- Seals a nitrogen port in a wafer pod's floor, and keeps the port's cartridge in place.
- Sizes in mm on the port's axis; z up from the base plate's underside.
- Below: a flat-ended nozzle presses up against it, at 80 mbar. Nothing may stand below z 0.
- Base plate: 3 thick, with an opening that widens from 33.1 at z 0 to 33.4 at z 3. A low ring of 36 bore stands round it.
- Pod floor: a socket of 26.8 bore, from its foot at z 7 upward, slightly tapered.
- Cartridge: 23.2 across, inside that socket, its foot also at z 7. Its valve seat has an open bore of 13.6 there.
- Flow: about 9 l/min, in or out.
- Cartridge and grommet must pull out from below without a screw being loosened. No glue.
- Clean nitrogen, pure water, 60 °C; no particles.
- Four per pod: 120,000 a year.

Three joints need sealing here: nozzle to pod, cartridge to socket, and gas path to valve seat. One rubber ring does all three. FKM recovers well after long squeezing, and compression moulding can part at the flange's lower edge, off the sealing faces.

The nozzle meets a flat face 24.6 across. It lies 0.5 above the base plate's underside, so a pod set on a table doesn't stand on rubber. The rubber above it rests on the feet of socket and cartridge, which take the nozzle's push.

A sleeve fills the gap round the cartridge. Its bead is 2.2 thick in a gap of 1.8, a squeeze of 18%. A plug 14.4 across seals in the valve seat's 13.6 bore.

The 35 mm flange snaps through the 33 mm opening and rests on the plate, which holds the cartridge up. Its upper side tapers to 32 to lead it in, and a firm pull bends it back out.

The 7 mm bore passes 9 l/min at 4 m/s, which costs only about 0.1 mbar.

The part in build123d (millimetres):

```python
"""Grommet."""

from functools import cache
from build123d import *

SOCKET_R = 13.4
PORT_FOOT = 7
PLATE_T = 3


def outline(points, plane=Plane.XY):
    """A sketch through the points; a third number rounds that corner."""
    clockwise = sum(a[0] * b[1] - a[1] * b[0] for a, b in zip(points, points[1:] + points[:1])) < 0
    with BuildSketch(plane) as sketch:
        Polygon(*[p[:2] for p in (points[::-1] if clockwise else points)], align=None)
        for p in points:
            if len(p) == 3:
                fillet(sketch.vertices().sort_by_distance((*p[:2], 0))[0], p[2])
    return sketch.sketch


def turned(profile):
    """A solid of revolution about Z from (radius, z) points."""
    with BuildPart() as part:
        revolve(outline(profile, Plane.XZ), Axis.Z)
    return part.part


@cache
def make_grommet():
    """The nose takes the load port's nozzle; the sleeve's bead is squeezed between socket and cartridge, and the flange snaps in over the base plate."""
    flange = [(17.5, PLATE_T), (17.5, PLATE_T + 1), (16, PORT_FOOT)]
    sleeve = [(SOCKET_R + u, z) for u, z in [(0, PORT_FOOT), (0, 12.5), (0.2, 13.5), (0.2, 14.5), (-0.7, 18)]] + [(11.3, 18), (11.5, PORT_FOOT)]
    plug = [(7.2, PORT_FOOT), (7.2, PORT_FOOT + 1.5), (6.5, PORT_FOOT + 2.5), (3.5, PORT_FOOT + 2.5)]  # seals in the valve seat
    return turned([(4, 0.5), (12.3, 0.5), (12.5, PLATE_T), *flange, *sleeve, *plug, (3.5, PLATE_T)])


result = make_grommet()
```
